Design the arm that joins a quadcopter's motor and leg to its frame. The datum is the centre of the motor's seat, x outward, z up. The motor has four M3 threads on a 16 × 19 mm cross turned 45°, and its shaft with a 7 mm clip reaches 2.4 mm below the seat. Its screws run in 4.5 mm metal sleeves, 10 mm long. The leg's 6.3 mm flange bolts beneath the outer two, outside x = 1.

The frame's plates lie at z = 21 and z = -9. M3 screws enter from above at x = -163 and -139, y = ±9.5, and from below at x = -139 only. The 203 mm propeller's tips pass at z = 29. Three motor leads, 2.3 mm thick, with a 13.3 × 5.2 mm plug must get beneath the arm, where the plug stays; from it three leads of the same thickness run in over the lower plate. A 3.5 mm USB lead may be tied to either wall at x = -125. A lamp bar may hang on either side by a 3 mm hole at x = -115, z = 10. Thrust is 12 N; landing puts 21 N on a foot at x = 47. Thirty a year.

Landing bends the arm more than thrust does: 21 N acts 181 mm from where the root begins. A box 30 mm deep there carries it as 152 N in each chord, and 31 mm² of nylon sees 5 MPa. Thirty a year don't pay for a mould, so it is powder printed in PA12, upright, with the layers running along the chords.

The walls are 2.2 mm at their diagonal ribs and 1.2 mm in the sunk triangles between, and the chords 3 mm. Latticed chords save mass and let the powder out. The top slopes down towards the motor, which leaves about 9.5 mm under the blade tips.

The neck is closed but for a 14 × 8.5 mm slot that passes the motor's plug. An 8 mm bore clears the shaft clip. Under the inner motor screws the nylon is 10.3 mm thick, so it is squeezed by 0.3 mm before the washers meet the sleeves.

Four bosses take six melted-in threads, and a 2.7 mm peg on each side places a lamp bar, which two cable ties round the arm must hold.

The model, in build123d:

```python
"""Arm."""

import math
from build123d import *

UP = (Align.CENTER, Align.CENTER, Align.MIN)
DOWN = (Align.CENTER, Align.CENTER, Align.MAX)
M3_CLEAR = 3.4
INSERT_D, INSERT_L = 4, 6
LEAD_IN = 0.3
ARM_L, ARM_W, ARM_WALL, ARM_WEB = 168, 22, 2.2, 1.4
ROOT_X, ROOT_TOP, ROOT_BOTTOM = -134, 21, -9
KNEE_X, KNEE_BOTTOM, WAIST_X = -109, -6, -122
NECK_X, CHIN_X, CHIN_Z, WALL_END_X = -17, -20, -16, 1
PAD_D, PAD_T, PAD_BORE = 32, 4, 8
PAD_SLEEVE_D, PAD_SLEEVE_PLAY, HEAD_POCKET_D = 4.5, 0.1, 7.5  # metal sleeves take the pull of the motor's screws
PAD_SLEEVE_L, PAD_SQUEEZE = 10, 0.3  # the nylon stands proud of the sleeves, and is clamped as the washers are drawn down on them
BOSS_D, BOSS_X, BOSS_Y, BOSS_RUN_OUT = 8, (-163, -139), 9.5, 8
FACET_DEPTH, FACET_RIM, FACET_RIB, FACET_NODES = 1, 2, 5, (-156, -131, -113, -74, -57, -28)
CHORD_W, CHORD_T, LATTICE_RIB, LATTICE_NODES = 5.5, 3, 2.6, (-134, -113, -93, -74, -57, -42)
BULKHEADS, HOLLOW_END_X = (-113, -74), -13
LEAD_SLOT_X, LEAD_SLOT = -27, (14, 8.5)  # the phase leads go down through the closed neck with their plug on
TIE_SLOT_X, TIE_SLOT_Z, TIE_SLOT, TIE_SLOT_PITCH = -125, 1, (1.6, 3.2), 5.6  # a USB lead is tied to the wall here
STUB_T, STUB_X, STUB_Z = 3.6, (-15, -7), -23
NOTCH_W, NOTCH_H = 9, 3.5  # way of the phase leads through the root
FLANGE_T = PAD_SLEEVE_L + PAD_SQUEEZE - PAD_T
MOTOR_CROSS, MOTOR_TURN = (16, 19), 45  # four M3 on the standard 16 x 19 cross
BAR_X = -20
BAR_Z = -10
BAR_SLOPE = 12
BAR_HOLES = 194
PEG_D = 2.7
PEG_H = 2


def turned(points, angle):
    return [tuple(Vector(*point).rotate(Axis.Z, angle))[:2] for point in points]


def arm_top(x):
    return ROOT_TOP * min(max((x - NECK_X) / (KNEE_X - NECK_X), 0), 1)


def arm_bottom(x):
    return CHIN_Z + (KNEE_BOTTOM - CHIN_Z) * min((x - CHIN_X) / (KNEE_X - CHIN_X), 1)


BASE_HOLES = [(MOTOR_CROSS[0] / 2, 0), (0, -MOTOR_CROSS[1] / 2), (-MOTOR_CROSS[0] / 2, 0), (0, MOTOR_CROSS[1] / 2)]
PAD_HOLES = turned(BASE_HOLES, MOTOR_TURN)
INNER_PAD_HOLES = PAD_HOLES[2:]
BOSSES = [(x, y) for x in BOSS_X for y in (-BOSS_Y, BOSS_Y)]
PEG_AT = (BAR_X - BAR_HOLES / 2 * math.cos(math.radians(BAR_SLOPE)), BAR_Z + BAR_HOLES / 2 * math.sin(math.radians(BAR_SLOPE)))


def arm_side():
    """The arm seen from the side."""
    with BuildSketch() as side:
        Polygon((-ARM_L, ROOT_BOTTOM), (ROOT_X, ROOT_BOTTOM), (WAIST_X, KNEE_BOTTOM), (KNEE_X, KNEE_BOTTOM), (CHIN_X, CHIN_Z),
                (WALL_END_X, -PAD_T - FLANGE_T), (WALL_END_X, 0), (NECK_X, 0), (KNEE_X, ROOT_TOP), (-ARM_L, ROOT_TOP), align=None)
        fillet([v for v in side.vertices() if WAIST_X - 1 < v.X < KNEE_X + 1], 30)
    return side.sketch


def struts(nodes, width):
    """A zigzag of straight ribs."""
    with BuildSketch() as ribs:
        for a, b in zip(nodes, nodes[1:]):
            with Locations(((a[0] + b[0]) / 2, (a[1] + b[1]) / 2)):
                SlotCenterToCenter(math.dist(a, b), width, rotation=math.degrees(math.atan2(b[1] - a[1], b[0] - a[0])))
    return ribs.sketch


def arm_facets():
    """The sunk triangles between the diagonal ribs of a side wall."""
    ribs = struts([(x, arm_top(x) if k % 2 else arm_bottom(x)) for k, x in enumerate(FACET_NODES)], FACET_RIB)
    with BuildSketch() as facets:
        stations = (FACET_NODES[0], KNEE_X, CHIN_X - FACET_RIM)
        Polygon(*[(x, arm_bottom(x) + FACET_RIM) for x in stations], *[(x, arm_top(x) - FACET_RIM) for x in reversed(stations)], align=None)
        add(ribs, mode=Mode.SUBTRACT)
    return facets.sketch


def arm_windows():
    """The lattice of the top and bottom chords, seen from above; the neck is closed."""
    inside = ARM_W - 2 * CHORD_W
    lattice = struts([(x, (-1) ** k * (inside + LATTICE_RIB) / 2) for k, x in enumerate(LATTICE_NODES)], LATTICE_RIB)
    with BuildSketch() as windows:
        with Locations((LATTICE_NODES[0], 0)):
            Rectangle(LATTICE_NODES[-1] - LATTICE_NODES[0], inside, align=(Align.MIN, Align.CENTER))
        add(lattice, mode=Mode.SUBTRACT)
        with Locations(*[(x, 0) for x in BULKHEADS]):
            Rectangle(ARM_WEB, ARM_W, mode=Mode.SUBTRACT)
        with Locations((-ARM_L + ARM_WEB, 0)):  # between the plates the walls bear only shear
            Rectangle(ARM_L + BOSS_X[1] - 1.5 * ARM_WEB, ARM_W - 2 * ARM_WALL, align=(Align.MIN, Align.CENTER))
        with Locations((LEAD_SLOT_X, 0)):
            RectangleRounded(*LEAD_SLOT, 1.5)
    return windows.sketch


def arm_hollow():
    """The room between the chords, seen from the side."""
    start = BOSS_X[1] + ARM_WEB / 2
    with BuildSketch() as hollow:
        Polygon((start, ROOT_BOTTOM + NOTCH_H + CHORD_T), *[(x, arm_bottom(x) + CHORD_T) for x in (KNEE_X, CHIN_X)],
                (HOLLOW_END_X, -PAD_T - FLANGE_T), *[(x, arm_top(x) - CHORD_T) for x in (HOLLOW_END_X, NECK_X, KNEE_X, start)], align=None)
        with Locations(*[(x, 0) for x in BULKHEADS]):
            Rectangle(ARM_WEB, 4 * ROOT_TOP, mode=Mode.SUBTRACT)
    return hollow.sketch


outline, facets, windows, hollow = arm_side(), arm_facets(), arm_windows(), arm_hollow()
with BuildPart() as arm:
    extrude(Plane.XZ * outline, amount=ARM_W / 2, both=True)
    extrude(Plane.XZ * hollow, amount=ARM_W / 2 - ARM_WALL, both=True, mode=Mode.SUBTRACT)
    extrude(windows, amount=30, both=True, mode=Mode.SUBTRACT)
    for y in (-ARM_W / 2, ARM_W / 2):
        extrude(Plane.XZ.offset(y) * facets, amount=FACET_DEPTH, both=True, mode=Mode.SUBTRACT)
    with Locations((TIE_SLOT_X, 0, TIE_SLOT_Z)), GridLocations(TIE_SLOT_PITCH, 0, 2, 1):
        Box(TIE_SLOT[0], ARM_W, TIE_SLOT[1], mode=Mode.SUBTRACT)
    for side in (-1, 1):  # a peg for the lamp bar, whichever side it lies on
        with Locations(Plane((PEG_AT[0], side * (ARM_W / 2 - FACET_DEPTH), PEG_AT[1]), z_dir=(0, side, 0))):
            Cylinder(PEG_D / 2, FACET_DEPTH + PEG_H, align=UP)
    chamfer(arm.edges().group_by(Axis.Y)[0] + arm.edges().group_by(Axis.Y)[-1], LEAD_IN)
    Cylinder(PAD_D / 2, PAD_T, align=DOWN)
    with BuildSketch(Plane.XZ):  # stub foot
        Polygon((NECK_X, CHIN_Z + 1), (STUB_X[0], STUB_Z), (STUB_X[1], STUB_Z), (WALL_END_X, -PAD_T - FLANGE_T), (HOLLOW_END_X, -PAD_T - FLANGE_T - 1), align=None)
    extrude(amount=STUB_T / 2, both=True)
    with BuildSketch(Plane.XY.offset(ROOT_BOTTOM)), Locations(*BOSSES[2:]):  # the outer bosses run out into the walls
        Polygon((0, -BOSS_D / 2 + 0.2), (BOSS_RUN_OUT, -FACET_DEPTH / 4), (BOSS_RUN_OUT, FACET_DEPTH / 4), (0, BOSS_D / 2 - 0.2), align=None)
    extrude(amount=ROOT_TOP - ROOT_BOTTOM)
    with Locations(*[(x, y, ROOT_BOTTOM) for x, y in BOSSES]):
        Cylinder(BOSS_D / 2, ROOT_TOP - ROOT_BOTTOM, align=UP)
        Cylinder(M3_CLEAR / 2, ROOT_TOP - ROOT_BOTTOM, align=UP, mode=Mode.SUBTRACT)
    with Locations(*[(x, y, ROOT_TOP - INSERT_L) for x, y in BOSSES], *[(x, y, ROOT_BOTTOM) for x, y in BOSSES[2:]]):
        Cylinder(INSERT_D / 2, INSERT_L, align=UP, mode=Mode.SUBTRACT)
    mouths = arm.edges().filter_by(GeomType.CIRCLE).filter_by(lambda edge: abs(edge.radius - INSERT_D / 2) < 0.01 and edge.is_closed).group_by(Axis.Z)
    chamfer(mouths[0] + mouths[-1], LEAD_IN)
    with BuildSketch(Plane.XZ):  # way of the phase leads through the root
        Polygon((-ARM_L, ROOT_BOTTOM), (KNEE_X, ROOT_BOTTOM), (KNEE_X, KNEE_BOTTOM - 1), (WAIST_X, ROOT_BOTTOM + NOTCH_H), (-ARM_L, ROOT_BOTTOM + NOTCH_H), align=None)
    extrude(amount=NOTCH_W / 2, both=True, mode=Mode.SUBTRACT)
    Cylinder(PAD_BORE / 2, PAD_T + 1, align=DOWN, mode=Mode.SUBTRACT)  # room for the shaft's clip
    with Locations(*PAD_HOLES):
        Cylinder((PAD_SLEEVE_D + PAD_SLEEVE_PLAY) / 2, PAD_T + FLANGE_T, align=DOWN, mode=Mode.SUBTRACT)
    mouths = arm.edges().filter_by(GeomType.CIRCLE).filter_by(lambda edge: abs(2 * edge.radius - PAD_SLEEVE_D - PAD_SLEEVE_PLAY) < 0.01).group_by(Axis.Z)
    chamfer(mouths[-1], LEAD_IN)
    with BuildSketch(Plane.XY.offset(-PAD_T - FLANGE_T)):  # seats for the inner screws' washers, open to the sides
        for x, y in INNER_PAD_HOLES:
            with Locations((x, y + math.copysign(ARM_W / 4, y))):
                SlotCenterToCenter(ARM_W / 2, HEAD_POCKET_D, rotation=90)
    extrude(amount=-FLANGE_T, mode=Mode.SUBTRACT)

result = arm.part
```
